- 400 a year, two in each machine.
- Catches leaks under a metering pump and the tank outlet above it. The operator takes it out to clean it, without tools.
- Datum: the outlet's vertical axis, and the cabinet floor on which the piece rests.
- The pump reaches from x = -31 to 25 and, with its hose fittings, from y = -58 to 52. Its underside is 22 above the floor.
- A fixed bracket begins at x = 25. The pump's shaft comes out of the pump at x = 28 and runs on between the bracket's two uprights. On the other side a wall stands at x = -113 at one pump and at x = -138 at the other.
- The delivery hose runs on from the pump to about y = -110 before it turns up.
- It must hold at least 150 mL of epoxy resin, hardener or cleaning solvent, and survive scraping.

Scraping and solvent would soon strip a coating, so the tray is bare 304 sheet, 1.2 mm thick, laser-cut and bent. After bending, its corners are welded shut and it is passivated. The operator holds it by the rim, and a laser-cut edge left sharp could cut the hand: the cut edges are broken by 0.2 mm all round before the sheet is bent.

The size is 110 x 180. Placed from x = -88 to 22 and from y = -105 to 75, it lies under the pump, both side fittings and most of the hose's first bend. It stops 3 mm before the bracket; a leak exactly at that face can run down the bracket and miss it. So does every leak from the pump's shaft seal: it comes out at x = 28, 6 mm past the tray's edge, and falls between the bracket's uprights. The tray can't reach there, so the leak must be led to it. An absorbent pad under the shaft, 90 × 55 × 5 mm, would hold under 25 mL, against the 150 asked, and the coupling's guard would have to be unscrewed at each change.

The bracket's designer is asked instead for a chute of the same bare sheet, 44 wide, centred under the shaft, with its long edges turned up by 3. It runs under the shaft and the whole coupling, from x = 105 to x = 14, and its upper face falls from 31 to 16 above the floor, about 9°. It passes through a window in the upright next to the pump, 48 wide and from 14 to 23 above the floor. The reducer's lowest screw is put in through the same place, so the chute is fitted after it and must be removable. It ends 8 mm inside the tray's edge, and what it catches runs into the tray. A leak at the bracket's face is caught too, but only over the chute's width; beside it, such a leak still misses. Until the bracket has the chute, every leak from the shaft seal misses the tray, and the pump must not be used.

The tray must be looked at every day, and a shaft seal that drips into it must be renewed. The chute lies behind the coupling's guard: to clean it or to renew the seal, lock the main switch off and unscrew the guard, and screw the guard back with fresh threadlocker before the pump runs. Before the seal is renewed, the pressure must also be let out of the tank and the delivery hose, and the valve at the tank's outlet shut: the tank can stand at 3 bar and the hose at 10, and resin or hardener would spurt from the opened pump.

The rim is 12 high. That leaves 10 mm under the pump and 2.8 mm under the chute's end, enough to slide the tray out level. Inside, 107.6 × 177.6 × 10.8 mm gives about 206 mL to the brim, against the 150 asked.

It has no screws or hooks. It simply rests on the floor, so emptying it needs no tool.

The part in build123d (millimetres):

```python
"""Drip tray, drawn about its own middle, which lies at x = -33, y = -15 from the outlet's axis; z = 0 is the cabinet floor.

Its corners are drawn open; they are welded shut after bending.
"""

from build123d import *

DOOR_T = 1.2
TRAY = (110, 180, 12)
EDGE_BREAK = 0.2  # the cut edges are broken before bending; drawn on the rim, by which the tray is held


def outline(points, plane=Plane.XY):
    """A closed figure; a third number rounds that corner."""
    with BuildSketch() as figure:
        with BuildLine():
            Polyline(*[p[:2] for p in points], close=True)
        make_face()
        for p in points:
            if len(p) > 2 and p[2]:
                fillet(figure.vertices().sort_by_distance((p[0], p[1], 0))[0], p[2])
    face = figure.face()
    return plane * (face if face.normal_at().Z > 0 else -face)


def beside(points, t):
    """The line that runs t to the left of an open line."""
    p = [Vector(*q[:2]) for q in points]
    normals = [Vector(0, 0, 1).cross((b - a).normalized()) for a, b in zip(p, p[1:])]
    pairs = zip([normals[0]] + normals, normals + [normals[-1]])
    return [tuple(q + (m + n) * (t / (1 + m.dot(n))))[:2] for q, (m, n) in zip(p, pairs)]


def folded(points, t, r, plane):
    """Section of bent sheet: the metal lies left of the line, with the inside radius r at each bend."""
    p = [Vector(*q) for q in points]
    left = [None] + [(b - a).cross(c - b).Z > 0 for a, b, c in zip(p, p[1:], p[2:])] + [None]
    near = [(*q, 0 if s is None else r + t * s) for q, s in zip(points, left)]
    far = [(*q, 0 if s is None else r + t * (not s)) for q, s in zip(beside(points, t), left)]
    return outline(near + far[::-1], plane)


def pan(w, h, deep, t):
    """Sheet with four flanges: its face lies on z = 0 and the flanges stand up from it."""
    for plane, across, along in ((Plane.XZ, w, h), (Plane.YZ, h, w)):
        section = folded([(-across / 2, deep), (-across / 2, 0), (across / 2, 0), (across / 2, deep)], t, t, plane)
        extrude(section, along / 2 - 2 * t, both=True)


with BuildPart() as tray:
    pan(*TRAY, DOOR_T)
    chamfer(tray.edges().group_by(Axis.Z)[-1], EDGE_BREAK)

result = tray.part
```
